A small 3 V motor in a toy drives its gear train through this piece, the first reduction.

Heights are from the motor's front face, along its shaft.
- Shaft: 2 mm, 10 mm long, with ridges 2.15 mm across from 4 to 9 mm.
- Driven wheel: PA6, 24 straight teeth, module 0.5, pressure angle 20°, 13 mm outside diameter, 2.5 mm wide. Its axis crosses at 7.7 mm height, 8.6 mm from the shaft's axis.
- One turn of the shaft moves the wheel by one tooth, and the wheel must not drive the motor back.
- Free room: from 1.9 to 14.7 mm height.
- Duty: about 5,200 rpm; up to 0.5 mN m while running, 2 mN m stalled.
- A drop of household oil, dry rooms.
- Need: 100,000 a year.

One tooth per turn means a single thread with a lead of π x 0.5 = 1.57 mm. On a 5 mm pitch diameter the lead angle is 5.7°. Its tangent is 0.1. Dry acetal on PA6 should hold at rest, with friction of about 0.13 to 0.2, but oil can bring that below 0.1, so the thread alone may not stop the wheel from driving it back. The motor's own drag then has to help. Even with no friction in the thread, the weight of the toy's beaters, about 0.4 mN m at the wheel, comes to only 0.4 / 24 = 0.02 mN m at the shaft, which the motor's brushes and magnets should hold. A hand that turns the toy's cylinder can bring 3.6 mN m to the wheel before the slip clutch lets go, or 0.15 mN m at the shaft: try that with an oiled worm on the motor. Acetal also runs well against a PA6 wheel.

The outside diameter is 6 mm and the root 3.8 mm. Around the 1.95 mm bore that leaves 0.9 mm of wall, which the shaft's ridges bite into when the worm is pressed on. It needs no screw or glue.

The wheel's tips dip into the thread over 6.6 mm. A length of 9.5 mm, starting 2.5 mm above the motor's face, covers that on both sides and grips 7.5 mm of shaft.

It is moulded in a tool split along the axis, with a side core for the bore.

The part in build123d (millimetres):

```python
"""Worm. z = 0 is its lower end, 2.5 mm above the motor's front face, and the wheel is on +x.
WORM_V and AXIS_V count from the gearbox's foot, 39.5 mm below that face."""

from math import pi, radians, tan
from build123d import *

CUT = Mode.SUBTRACT
DRAFT = 1
GRIP = 0.05
SHAFT_D = 2
MODULE = 0.5
PRESSURE = 20
BACKLASH = 0.1
WORM_PITCH_D, WORM_L, WORM_V, LEAD = 5, 9.5, 42, pi * MODULE
AXIS_V = 47.2


def discs(d, *centres):
    """Sketch: circles of one diameter."""
    with BuildSketch() as sketch:
        with Locations(*(centres or [(0, 0)])):
            Circle(d / 2)
    return sketch.sketch


def pull(sketch, start, end, taper=0, mode=Mode.ADD, on=Plane.XY):
    """Feature: extrudes a sketch between two levels over a plane; it narrows toward the end by the draft angle."""
    plane = on.offset(start)
    way = plane.z_dir * (1 if end > start else -1)
    features = []
    for face in sketch.faces():
        with BuildPart() as feature:
            extrude(plane * face, abs(end - start), dir=way)
            if taper:
                sides = [f for f in feature.faces() if abs(f.normal_at().dot(way)) < 0.5]
                draft(sides, Plane(plane.origin, z_dir=way), taper)
        features.append(feature.part)
    add(features, mode=mode)


def slope(length, angle=DRAFT):
    return length * tan(radians(angle))


tip_r, root_r = WORM_PITCH_D / 2 + MODULE, WORM_PITCH_D / 2 - 1.2 * MODULE

def gap(r):
    return LEAD / 4 + BACKLASH / 2 + slope(r - WORM_PITCH_D / 2, PRESSURE)

with BuildPart() as groove:
    with BuildSketch(Plane.XZ):
        Polygon((root_r, -gap(root_r)), (tip_r + 0.1, -gap(tip_r + 0.1)), (tip_r + 0.1, gap(tip_r + 0.1)), (root_r, gap(root_r)), align=None)
    with BuildLine():
        Helix(LEAD, LEAD, WORM_PITCH_D / 2)
    sweep(is_frenet=True)
with BuildPart() as worm:
    with Locations(Rot(0, 0, 100)):
        Cylinder(tip_r, WORM_L, align=(Align.CENTER, Align.CENTER, Align.MIN))
    # A gap faces the wheel at the height of its axle
    first = (AXIS_V - WORM_V) % LEAD - 2 * LEAD
    for k in range(round(WORM_L / LEAD) + 3):
        add(groove.part.moved(Pos(0, 0, first + k * LEAD)), mode=CUT)
    pull(discs(SHAFT_D - GRIP), 0, WORM_L, mode=CUT)

result = worm.part
```
